This is the fixed half of a drone arm's upward fold, needed 240 times a year. Measure x outward from the fold pin, which is 6 mm thick, level, and fixed in the moving half. Inboard, a 20 mm socket 36 mm deep has its mouth at x = −43, with a vertical 4 mm pin at x = −60. The moving fork has a 13.3 mm slot holding two 0.5 mm washers. Its stop faces lie 9 mm from the pin and must land at 0° and 90°. A lock sleeve closes over the outer end with a cone, 28 mm at x = 17 and 26.4 mm at x = 24. With the arm folded, the sleeve, 32 mm across, must screw down onto the tongue's top on both sides of the pin. A brass-tipped M5 x 10 screw must press on the pin, set from the outer end with the arm folded. Lift of 141 N acts at x = 344.5, in spray mist.

Shank, shoulder and cone share one axis, so I turn them from 7075 bar and then mill the tongue. The alloy is harder than 6061, which helps where the cone slides and presses.

The shank is 19.94 mm, leaving room for adhesive, and is cross-pinned. The tongue is 12 mm wide, so both washers and 0.3 mm of play fit the slot. Its flat top, 9 mm above the pin, meets the stop faces at both ends of travel. It starts at x = −17, so the folded arm's sleeve lands on it with 1 mm to spare. The tail keeps the cone from x = 17 to 24.

A 12 mm bore, 52 mm deep, saves weight. The highest bending is at the socket's mouth: 141 N × 387.5 mm = 55 N·m on a section modulus of 676 mm³, or 81 MPa. The M5 thread runs along the axis to the 6.04 mm pin hole, with a clear way to it from the outer end.

CAD program (build123d, mm):

```python
"""Hinge tongue. The fixed half of a fold; the lock sleeve wedges over its tail."""

from build123d import *

CLEAR = {3: 3.4, 4: 4.5, 5: 5.5, 6: 6.6}
CORE = {3: 2.5, 4: 3.3, 5: 4.2}
ROOT_OUT = 157
SHANK_D, SHANK_L, ROOT_PIN_R = 20, 35, 140
FOLD_R = 200
FOLD_PIN = 6
STUB_D = 26
KNUCKLE_D = 28
TONGUE_W = 12
TONGUE_TOP = 9
TONGUE_ROOT = -17
CONE_FROM = 17
CONE_TO = 24
CONE_D = 26.4
FRICTION_M = 5
FRICTION_MOUTH = 15
UP = (Align.CENTER, Align.CENTER, Align.MIN)
CUT = Mode.SUBTRACT
X, Y, Z = Vector(1, 0, 0), Vector(0, 1, 0), Vector(0, 0, 1)


def rod(at, along, d, length, mode=Mode.ADD):
    with Locations(Plane(at, z_dir=along)):
        Cylinder(d / 2, length, align=UP, mode=mode)


def tapped(at, along, m, depth):
    rod(at, along, m, depth, CUT)
    rod(at, along, CORE[m], depth + 2, CUT)


def outline(points, plane=Plane.XY, radius=0):
    with BuildSketch(plane) as sketch:
        with BuildLine():
            Polyline(*points, close=True)
        make_face()
        if radius:
            fillet(sketch.vertices(), radius)
    return sketch.sketch


def turned(profile, axis=Axis.Z, mode=Mode.ADD):
    """Revolves a profile of (diameter, place along the axis)."""
    points = [(d / 2, at) if axis == Axis.Z else (at, d / 2) for d, at in profile]
    revolve(outline(points, Plane.XZ), axis, mode=mode)


SHANK_END = ROOT_OUT - SHANK_L - FOLD_R
STUB_FROM = ROOT_OUT - FOLD_R
SHANK_PROFILE = [(SHANK_D - 1.5, SHANK_END), (SHANK_D - 0.06, SHANK_END + 1), (SHANK_D - 0.06, STUB_FROM), (STUB_D, STUB_FROM), (STUB_D, TONGUE_ROOT - 4), (KNUCKLE_D, TONGUE_ROOT - 2)]
CONE_PROFILE = [(KNUCKLE_D, CONE_FROM), (CONE_D, CONE_TO)]
TONGUE_BORE = (12, 52)

with BuildPart() as tongue:
    turned([(0, SHANK_END), *SHANK_PROFILE, *CONE_PROFILE, (0, CONE_TO)], Axis.X)
    with BuildSketch(Plane.YZ.offset(TONGUE_ROOT)):
        Rectangle(KNUCKLE_D + 2, KNUCKLE_D + 2)
        with Locations((0, TONGUE_TOP)):
            Rectangle(TONGUE_W, KNUCKLE_D, align=(Align.CENTER, Align.MAX), mode=CUT)
    extrude(amount=CONE_TO - TONGUE_ROOT, mode=CUT)
    rod((SHANK_END, 0, 0), X, *TONGUE_BORE, CUT)
    rod((FRICTION_MOUTH, 0, 0), X, CLEAR[FRICTION_M], CONE_TO - FRICTION_MOUTH, CUT)  # the friction screw is set from here with the arm folded
    tapped((FRICTION_MOUTH, 0, 0), -X, FRICTION_M, FRICTION_MOUTH - 2)
    rod((0, -TONGUE_W / 2, 0), Y, FOLD_PIN + 0.04, TONGUE_W, CUT)
    rod((ROOT_PIN_R - FOLD_R, 0, -SHANK_D / 2), Z, 4, SHANK_D, CUT)

result = tongue.part
```
